Two rocking beams under a hospital robot need one common axis across its chassis, on which each swings 4° either way. Measured from the robot's middle, the chassis holds the axis in two bosses with 20.03 mm bores, from 160 to 200 mm on each side, open at their outer ends; an M6 set screw enters each boss radially at 178 mm, both from the same side, and may stand 2.5 mm off its place after welding. Each beam lies between 112 and 156 mm, turns on plain bushes for a 20 mm shaft and presses with up to 1.6 kN; 200 are needed a year, for indoor use, and the part must go in from one side of the finished chassis.

The part has to pass both bosses and four bushes from one side, so it keeps one diameter throughout: 20 mm ground, hardened shaft steel, used as sold. The bushes then run on a hard, smooth surface without further grinding.

If a beam's 1.6 kN acts at its middle, 134 mm out, the lever to the boss is 26 mm. That gives 42 N m and, on a 785 mm³ section, 53 MPa, which is low for this steel.

The length is 396 mm, so each end stays 2 mm inside its boss. Both ends are faced and have 1 mm chamfers to lead them through the bushes.

Two flats, 2 mm deep and 12 mm long, are milled on one side at 178 mm from the middle. A set screw on each stops the shaft from turning, and the flat's ends stop it from sliding out. An M6 screw leaves 3 mm free each way, which covers the 2.5 mm welding error.

The model, in build123d:

```python
"""Pivot shaft. Runs from boss to boss, so that both rockers share one axis; the set screws in its flats keep it from turning and from sliding out."""

import math
from build123d import *

PIVOT_D = 20
PIVOT_HALF = 198
PIVOT_SCREW_X = 178
PIVOT_FLAT = (12, 2)
BOTH = (-1, 1)
CUT = Mode.SUBTRACT


def outline(*points):
    """A closed sketch through (u, v) or (u, v, corner radius)."""
    turns = []
    for k, point in enumerate(points):
        here, r = Vector(point[:2]), point[2] if len(point) > 2 else 0
        a, b = ((Vector(points[i % len(points)][:2]) - here).normalized() for i in (k - 1, k + 1))
        half = math.radians(a.get_angle(b)) / 2
        turns.append((here + a * (r / math.tan(half)), r and here + (a + b).normalized() * (r / math.sin(half) - r), here + b * (r / math.tan(half))))
    with BuildSketch() as sketch:
        with BuildLine():
            for (start, middle, end), following in zip(turns, turns[1:] + turns[:1]):
                if (end - start).length > 1e-6:
                    ThreePointArc(start, middle, end)
                if (following[0] - end).length > 1e-6:
                    Line(end, following[0])
        make_face()
    return sketch.sketch


def rect(u0, u1, v0, v1, r=0, far=None):
    """A rectangle with corner radius r, or with radius far at v1."""
    far = r if far is None else far
    return outline((u0, v0, r), (u1, v0, r), (u1, v1, far), (u0, v1, far))


def window(u, v, wide, high, r=0):
    return rect(u - wide / 2, u + wide / 2, v - high / 2, v + high / 2, r)


def prism(plane, sketches, start, end, mode):
    sketches = sketches if isinstance(sketches, list) else [sketches]
    extrude([plane.offset(start) * face for sketch in sketches for face in sketch.faces()], amount=end - start, dir=plane.z_dir, mode=mode)


def along_y(sketches, y0, y1, mode=Mode.ADD):
    """Extrudes sketches drawn in (x, z)."""
    prism(Plane.XZ, sketches, -y1, -y0, mode)


def turned(*points, mode=Mode.ADD):
    """Revolves a profile of (radius, z) about z."""
    revolve(Plane.XZ * outline(*points), Axis.Z, mode=mode)


r, (length, depth) = PIVOT_D / 2, PIVOT_FLAT
with BuildPart() as part:
    turned((0, -PIVOT_HALF), (r - 1, -PIVOT_HALF), (r, 1 - PIVOT_HALF), (r, PIVOT_HALF - 1), (r - 1, PIVOT_HALF), (0, PIVOT_HALF))
    along_y([window(r, s * PIVOT_SCREW_X, 2 * depth, length) for s in BOTH], -r, r, CUT)

result = part.part
```
